Floor of a small head-mounted surgical robot; it joins the frame to the skull mount or a bench stand. Five a year. Positions in mm from its centre, x and y.

- Three 6 mm columns stand on it at (15.5, -28.5), (31.5, 11.5) and (-31.5, 11.5), with M3 threads in their ends.
- A needle with a 7 mm flange passes at (20.5, -4.5).
- Skull mount below: M3 screws rise 3 mm at (11.5, 22) and (-26.5, 3.5); 1.5 mm pins at (15.5, -13), (31.5, -5.5), (12.5, -18).
- Stand below: a flat ring, 60 to 81 mm across, and three M2.5 screws on radius 33.5 at 30°, 150° and 270°.
- From above: a 2.94 mm peg, 2.5 long, at (20.7, 23); a 3 × 4 mm tenon, 2.5 long, at (25, 21.5); a 0.8 mm thick guard, 3.5 mm wide along x at the plate's top, that dips 2 mm in at (-10, -27.2).
- A switch lever lands at (3, -25.5).
- Limits: 95 mm across; light, since a head carries it.

The plate is a disc of aluminium 6061, 75 mm across and 3 mm thick, milled from sheet. The outer columns reach 36.5 mm from the centre, so this diameter leaves 1 mm beyond them. Three millimetres gives the mount's M3 screws six full turns and lets them end inside the plate.

The stand's ring lies flat over the column screws, so these are countersunk from below. The needle gets a 12 mm opening, which clears its flange by 2.5 mm all round.

The tenon's slot is 3.06 × 4.06 mm. A cutter leaves round corners, so four 1.5 mm holes relieve them for the square tenon. The guard dips into a slot of 7 × 2.5 mm. That slot ends at x = -6.5, so the switch lever lands on solid plate. All openings go right through; the countersinks and the second edge's chamfer need the plate turned over.

CAD program (CadQuery, mm):

```python
"""Base plate."""

import math
import cadquery as cq

PLATE_D, PLATE_T, EDGE = 75, 3, 0.3
COLUMNS = [(15.5, -28.5), (31.5, 11.5), (-31.5, 11.5)]
NEEDLE = (20.5, -4.5)
KEYHOLE_D = 12
PIN_HOLES, PIN_HOLE_D = [(15.5, -13), (31.5, -5.5), (12.5, -18)], 1.5  # for the registration pins
MOUNT_HOLES = [(11.5, 22), (-26.5, 3.5)]  # M3, for screws that come up from the skull mount and end in the plate
CLEAR = {1.6: 1.8, 2: 2.2, 2.5: 2.9, 3: 3.4}
CSINK = {2: 4.5, 2.5: 5.6, 3: 6.72}
STAND_ANGLES = [30, 150, 270]
BRACKET_SCREW_R = 33.5
RAIL_X = 23.5
RAIL_Y = 23
RAIL_W = 7
FOOT_AT = (20.7, RAIL_Y)
FOOT_PEG_D = 3
SPINE_T = 3
TENON_W = 4
TENON_PLAY = 0.06
DOGBONE_D, DOGBONE_IN = 1.5, 0.4  # corner holes of the tenon's slot
FEED = (0, NEEDLE[1])
TOWER_R = 16
TOWER_FRONT = FEED[1] - TOWER_R
BOARD_T = 1.6
SPACER = (4, 2)
BOARD_BACK = TOWER_FRONT - SPACER[1]
BOARD_FRONT = BOARD_BACK - BOARD_T
SWITCH_T = 2.7
SHIELD_T = 0.8
SHIELD_SLOT, SHIELD_AT = (7, 2.5), (-10, BOARD_FRONT - SWITCH_T - SHIELD_T / 2)  # room in the base plate for the shield's point


def polar(radius, angle, centre=(0, 0)):
    return (centre[0] + radius * math.cos(math.radians(angle)), centre[1] + radius * math.sin(math.radians(angle)))


STAND_SCREWS = [polar(BRACKET_SCREW_R, angle) for angle in STAND_ANGLES]
TENON_AT = (RAIL_X + SPINE_T / 2, RAIL_Y - (RAIL_W - TENON_W) / 2)
TENON_SLOT = (SPINE_T + TENON_PLAY, TENON_W + TENON_PLAY)
DOGBONES = [(TENON_AT[0] + a * (TENON_SLOT[0] / 2 - DOGBONE_IN), TENON_AT[1] + b * (TENON_SLOT[1] / 2 - DOGBONE_IN)) for a in (-1, 1) for b in (-1, 1)]


def tenon_slot():
    return (
        cq.Workplane("XY")
        .box(*TENON_SLOT, PLATE_T, centered=(True, True, False))
        .edges("|Z")
        .fillet(1.1)
        .translate((*TENON_AT, 0))
    )


plate = (
    cq.Workplane("XY")
    .circle(PLATE_D / 2)
    .extrude(PLATE_T)
    .edges("%CIRCLE")
    .chamfer(EDGE)
)
plate = (
    plate.faces(">Z")
    .workplane(origin=(0, 0, 0))
    .pushPoints([NEEDLE])
    .hole(KEYHOLE_D)
    .pushPoints(PIN_HOLES)
    .hole(PIN_HOLE_D)
    .pushPoints(MOUNT_HOLES)
    .hole(3)
    .pushPoints(STAND_SCREWS)
    .hole(2.5)
    .pushPoints([FOOT_AT])
    .hole(FOOT_PEG_D)
    .pushPoints(DOGBONES)
    .hole(DOGBONE_D)
    .pushPoints([SHIELD_AT])
    .slot2D(*SHIELD_SLOT)
    .cutThruAll()
)
# seen from below, y runs the other way
plate = (
    plate.faces("<Z")
    .workplane(origin=(0, 0, 0))
    .pushPoints([(x, -y) for x, y in COLUMNS])
    .cskHole(CLEAR[3], CSINK[3], 90)
)

result = plate.cut(tenon_slot())
```
